- Seal between a drone's plastic tail cover and the sheet-metal deck under it, against driving rain.
- Both share one outline, symmetrical about x = 0. Its right half runs through (131, 234), (139, 226), (139, 181), (188, 181), (188, 344), (149, 374), (96, 374) and (92, 370) mm, with 3 mm corners.
- The cover's wall is 2.5 mm thick and stands on this outline. Bosses inside the cover rest on the deck and keep the rim 2 mm above it.
- The nearest bosses are 8.8 mm across, at (±115, 247).
- One side wall of the cover has a small moulding mark near the rim, which must not lift the seal.
- The cover is taken off often; the seal stays on the deck.
- One to an aircraft, 300 a year.

Moulded rims warp a little, so the seal has to be soft. I use closed-cell foam 3 mm thick. The bosses stop the cover at 2 mm, so it is always squeezed by 1 mm, however hard the screws are tightened.

The shape follows the deck's outline in one closed ring. Its outer edge stands 0.6 mm back from that outline, which keeps it clear of the moulding mark. The inner edge lies 6 mm in. The cover's wall therefore presses on 1.9 mm of foam, with another 3.5 mm inside it to allow for a cover that sits off centre. The nearest boss stays 2.6 mm away.

A steel-rule die cuts this outline from self-adhesive sheet in one stroke. Strip laid by hand would need a joint at each of the many corners, and each could leak. The adhesive side goes on the deck.

The part in build123d (millimetres):

```python
"""Tail gasket."""

from build123d import *

TRAY_TO = 234
GASKET_T = 3
GASKET_W = 6
SIDE = 188
GASKET_MARGIN = 0.6  # from the deck's outline in to the gasket's outer edge, clear of the cover's moulding mark
NOSE_PLAN = [(44, -515), (69, -492), (166, -458), (SIDE, -423), (SIDE, -191), (146, -191), (146, -226), (138, -TRAY_TO)]
TAIL_PLAN = [(131, TRAY_TO), (139, 226), (139, 181), (SIDE, 181), (SIDE, 344), (149, 374), (96, 374), (92, 370)]


def both(half):
    """A whole outline from its +x half."""
    return [*half, *((-x, y) for x, y in reversed(half))]


def rounded(points, radius):
    with BuildSketch() as shape:
        Polygon(*points, align=None)
        fillet(shape.vertices(), radius)
    return shape.sketch


def deck_outline(sy):
    return rounded(both(NOSE_PLAN if sy < 0 else TAIL_PLAN), 3)


outline = deck_outline(1)
margin = GASKET_MARGIN

with BuildPart() as part:
    with BuildSketch():
        add(offset(outline, -margin, mode=Mode.PRIVATE) if margin else outline)
        add(offset(outline, -GASKET_W, mode=Mode.PRIVATE), mode=Mode.SUBTRACT)
    extrude(amount=GASKET_T)

result = part.part
```
